A ratchet pawl needs a pivot in the forked end of a hand lever. The fork is 31 mm wide outside, with a 15 mm slot in the middle, so each cheek is 8 mm thick. The cheeks have 10.2 mm holes in line.

The pawl is 13 mm wide, also with a 10.2 mm hole, and sits centrally in the slot. It pushes on the pivot with up to 6 kN, square to the axis, and rocks about 21 degrees each way. It must stay free.

The pivot must never work loose or be lost on the road, and nobody will need to take it out. The outer faces of the cheeks are flat round the holes. Rain, salt and mud reach it. Plan for 30,000 a year at the lowest cost.

As it never comes out, a rivet is the cheapest pivot that can't be lost: one piece, with no clip or thread. I head it from C10C wire, which stays soft enough for its tail to be closed at assembly. Orbital riveting forms that second head without swelling the shank inside the pawl.

The shank is 10 mm, which leaves 0.2 mm of play in the holes. Double shear is 6,000 N / (2 × 78.5 mm²) = 38 MPa. Bending governs. Taking the ends as free at the middle of each cheek, the moment is 3,000 N × 8.25 mm = 25 Nm, or about 252 MPa. That is the price of a soft pin, and the reason not to go thinner.

Both heads are flat domes, 18 mm across and 3.5 mm high, with a 1 mm rim. They sit on the 31 mm fork and overlap each hole by 3.9 mm all round.

The model, in CadQuery:

```python
"""Pawl pin. As riveted, with a flat dome at each end."""

import math

import cadquery as cq

HEAD_W = 31
PIN_D = 10
PIN_HEAD_D, PIN_HEAD_H = 18, 3.5

grip = HEAD_W / 2
top = grip + PIN_HEAD_H
dome_h = PIN_HEAD_H - 1
dome_r = ((PIN_HEAD_D / 2) ** 2 + dome_h**2) / (2 * dome_h)
mid_x = PIN_HEAD_D / 4
mid_z = top - dome_r + math.sqrt(dome_r**2 - mid_x**2)

pin = (
    cq.Workplane("XZ")
    .lineTo(PIN_D / 2, 0)
    .lineTo(PIN_D / 2, grip)
    .lineTo(PIN_HEAD_D / 2, grip)
    .lineTo(PIN_HEAD_D / 2, grip + 1)
    .threePointArc((mid_x, mid_z), (0, top))
    .close()
    .revolve(360, (0, 0, 0), (0, 1, 0))
    .mirror("XY", union=True)
)

result = pin
```
